A thin stainless tube, Ø13 outside and Ø12 inside, runs 95 mm back through a wrist joint's motor shaft with only 0.5 mm of air around it. This part fixes the tube's front end to the joint's output flange, square and central, with no grease leaking past.

Take the flange's front face as zero, plus into the joint. The tube ends at zero. The flange has a Ø16 H7 bore, free to +6 mm, and at its mouth a rebate Ø20.2 × 1.15 deep with a 1.5 mm O-ring. Four M3 threads, 5.5 mm deep, lie 90° apart on Ø29; the screws are M3 × 6. Eight more screw heads are sunk on Ø44 in Ø6 holes, and must stay reachable with this part in place. In front there is 7.5 mm of room.

Loose wires leave the tube here and twist by a turn either way. Quantity: 1,800 a year.

With 0.5 mm of air over 95 mm of tube, squareness matters most. The hub is turned from stainless steel 304, the tube is laser-welded into it, and only then are its sleeve and seating face ground true to the tube. Weld distortion is thus removed where it would tilt the tube.

The sleeve is 4.5 mm long with a 1.5 mm wall, and fits the Ø16 bore with 0.006 mm of radial play. Inside, a ledge stops the tube at the seating face.

The flange is Ø36 × 1.5 mm. It covers the O-ring's rebate, yet stays 1 mm inside the Ø6 holes of the eight other screws. Four Ø3.4 holes pass the M3 × 6 screws, which keep 4.5 mm of thread.

The mouth is rounded R1, so the twisting wires do not rub on an edge.

The model, in FreeCAD:

```python
"""Small tube hub, in its joint's frame: the output flange's front face, the brief's zero, lies at z = -53, and z runs into the joint."""

import math
import FreeCAD as App
import Part
from FreeCAD import Vector

SNUG = 0.006  # the pilots of the couplings and of the cable tubes
LEAD = 0.5  # lead-in chamfer
EDGE = 0.3  # broken edge
ROUND = 1  # rounded mouth of the bore

out_web = -53
tube_r, tube_bore_r = 6.5, 6
tube_hub_r, tube_circle_r = 18, 14.5
TUBE_HUB, TUBE_SLEEVE, TUBE_SLEEVE_WALL, TUBE_SCREWS = 1.5, 4.5, 1.5, 4  # the flanged hub that a cable tube is welded into
SHORT_SCREW = (3, 6)  # for tube hubs and lead ties
CLEAR = {2: 2.4, 3: 3.4, 4: 4.5}
first_screw = 22.5


def tube_hub_section():
    """The tube is laser-welded into the sleeve."""
    low, face, top = out_web - TUBE_HUB, out_web, out_web + TUBE_SLEEVE
    pilot, bore = tube_r + TUBE_SLEEVE_WALL - SNUG, tube_r + SNUG
    points = [Vector(r, 0, z) for r, z in (
        (tube_bore_r + ROUND, low),
        (tube_hub_r - EDGE, low), (tube_hub_r, low + EDGE),
        (tube_hub_r, face), (pilot, face),
        (pilot, top - LEAD), (pilot - LEAD, top),
        (bore + EDGE, top), (bore, top - EDGE),
        (bore, out_web), (tube_bore_r, out_web),
        (tube_bore_r, low + ROUND),
    )]
    edges = [Part.LineSegment(a, b).toShape() for a, b in zip(points, points[1:])]
    reach = ROUND * (1 - math.sqrt(0.5))
    middle = Vector(tube_bore_r + reach, 0, low + reach)
    edges.append(Part.Arc(points[-1], middle, points[0]).toShape())
    return Part.Face(Part.Wire(edges))


piece = tube_hub_section().revolve(Vector(0, 0, 0), Vector(0, 0, 1), 360)

for k in range(TUBE_SCREWS):
    a = math.radians(first_screw + k * 360 / TUBE_SCREWS)
    place = Vector(tube_circle_r * math.cos(a), tube_circle_r * math.sin(a), out_web - TUBE_HUB - 1)
    piece = piece.cut(Part.makeCylinder(CLEAR[SHORT_SCREW[0]] / 2, TUBE_HUB + 2, place))

result = piece
Part.show(result)
```
